The rear body cover of an indoor robot is a U of 1.5 mm sheet, weighing under 2 kg, and its upper edge is limp. It needs a piece inside that edge which stiffens it and lets the deck hold it.

From the robot's middle, rear positive: the cover's inside lies at x = ±213.5 and y = 330.5, with corner radii of 43.5 mm, and the cover begins at y = 101.5. The deck rests on top at z = 335. It has flush M4 screws at (±191, 193) and (±100, 308), put in from above, with no access from below once the deck is on.

The chassis frames reach up to the same height, out to x = ±181 and back to y = 296. The cover with your piece must draw off rearward past them. Light carriers will hang from it in both corners. One per robot, 200 robots a year.

The piece lies flat under the deck and runs round the cover's edge, so it becomes a U-shaped flange. I cut it by laser from 2 mm S235. It lies level with the cover's upper edge, and its outline follows the cover's inside with 0.1 mm for the weld.

The inner edge is at x = ±183 and y = 298, which leaves 2 mm to the frames along the sides and the rear. In the two inner corners, drawn with a 5 mm radius, only 0.76 mm is left to the frames' square corners, and a welded chassis can be out by that much. Their radius must come down to 2 mm before the piece is cut, which keeps 2 mm there too. The U is open to the front, so nothing catches when the cover is drawn off rearward. This makes the sides about 30 mm wide and the rear 32 mm. Lying flat, that width holds the thin skin straight sideways, where it is limp.

Nobody can hold a nut from below, so four 5.4 mm holes take pressed-in M4 nuts at the deck's screw positions. They are drilled in a jig after welding, because weld shrinkage would shift holes cut beforehand. The corners stay free of holes for the light carriers.

The part in CadQuery (millimetres):

```python
"""Rear rim."""

import cadquery as cq

length = 695
width = 450
half_w, half_l, corner_r = 215, 332, 45
skin = 1.5
weld_gap = 0.1
seam = 0.5
deck_z = 340
deck_t = 5
top_z = deck_z - deck_t
inner_w, inner_l, inner_r = half_w - skin, half_l - skin, corner_r - skin
sides = (1, -1)
clinch_hole = {3: 4.2, 4: 5.4, 5: 6.4, 6: 8.7}
hatch_y, hatch_half = 8, 93
rear_start = hatch_y + hatch_half + seam
rim_x = 183
rim_y = 298
rim_t = 2
rim_screws = [(s * x, y) for x, y in ((191, 193), (100, 308)) for s in sides]


def rim_plane():
    return cq.Workplane("XY", origin=(0, 0, top_z - rim_t))


def lining(end, start):
    """The plan inside a cover, from y = start to its rounded end."""
    plan = (
        rim_plane()
        .rect(2 * (inner_w - weld_gap), 2 * (inner_l - weld_gap))
        .extrude(rim_t)
        .edges("|Z")
        .fillet(inner_r - weld_gap)
    )
    span = (
        rim_plane()
        .center(0, (start + end * length) / 2)
        .rect(2 * width, abs(end * length - start))
        .extrude(rim_t)
    )
    return plan.intersect(span)


end = 1
start = rear_start

opening = rim_plane().rect(2 * rim_x, 2 * rim_y).extrude(rim_t).edges("|Z").fillet(5)
holes = (
    rim_plane()
    .pushPoints([(x, end * y) for x, y in rim_screws])
    .circle(clinch_hole[4] / 2)
    .extrude(rim_t)
)

flange = lining(end, start).cut(opening).cut(holes)

result = flange
```
